Requirements for a tiny magnet carrier, which lets a sensor chip read the output angle of a robot joint:

- Magnet: disc, 6 mm across and 2 mm thick, magnetised across its diameter. Its free face is the datum and looks at the chip, on a circuit board whose surface is 2.2 mm away.
- Rod: 3 mm, ground, on the joint's axis; it ends 2.2 mm behind the datum and turns with the output. Its last 1 mm tapers to 2.4 mm.
- Round the carrier: a pocket 8.3 mm across and 4.5 mm deep from the datum, in a hub that spins at up to 3,000 rpm. They must not touch. For service, a puller draws the hub off its shaft, away from the output.
- The carrier must not disturb the magnet's field.
- The gap to the chip is set with a gauge at assembly. The carrier must come off again for service.
- Load: practically none. Four joints an arm, 160 carriers a year.

Steel would draw off the magnet's field, so the holder is brass, which also turns quickly in such small sizes.

It is a stepped sleeve, 7.5 mm outside and 3.7 mm long. The front takes the magnet in a 6.1 mm pocket, 1.7 mm deep, so the magnet stands 0.3 mm proud and its own face, not the brass, meets the gauge. Round it is a 0.7 mm wall. To the spinning hub's 8.3 mm pocket that leaves 0.4 mm all round, and 0.5 mm at the back.

The rear has a 3.03 mm socket, 2 mm deep, for the rod. The rod ends 0.2 mm short of the magnet, so the fitter can still widen the gap to the chip by that much. Of the 1.8 mm of rod in the socket, the rod's taper and the chamfer at the socket's mouth leave 0.6 mm at full size to bond.

Both joints are bonded. With almost no load, a weak retaining compound is enough on the rod: at only 2 MPa, those 0.6 mm, or 5.7 mm², hold 11 N, and holder and magnet weigh little over 1 g. Sunk in its pocket, the holder gives a puller no hold. The puller grips the hub instead, and the pocket's floor brings the holder off with it.

The model, in OpenSCAD:

```openscad
// Magnet holder.

$fn = 96;

SLIP = 0.03;  // play of pilots and bonded seats
EDGE = 0.2;   // chamfer of turned edges
ROD_D = 3;

MAGNET_D = 6;
MAGNET_THICK = 2;
MAGNET_HOLDER = 7.5;
MAGNET_PROUD = 0.3;
MAGNET_SOCKET = 2;

top = MAGNET_THICK + MAGNET_SOCKET;
outer_r = MAGNET_HOLDER / 2;
rod_r = (ROD_D + SLIP) / 2;
magnet_r = (MAGNET_D + 0.1) / 2;

// Half section as points (r, z), with a chamfer on every edge that stands out.
module section() {
    polygon([
        // outside, from the top down
        [outer_r - EDGE, top],
        [outer_r, top - EDGE],
        [outer_r, MAGNET_PROUD + EDGE],
        [outer_r - EDGE, MAGNET_PROUD],
        // magnet pocket, from the bottom up
        [magnet_r + EDGE, MAGNET_PROUD],
        [magnet_r, MAGNET_PROUD + EDGE],
        [magnet_r, MAGNET_THICK],
        // rod socket
        [rod_r + EDGE, MAGNET_THICK],
        [rod_r, MAGNET_THICK + EDGE],
        [rod_r, top - EDGE],
        [rod_r + EDGE, top]
    ]);
}

rotate_extrude() section();
```
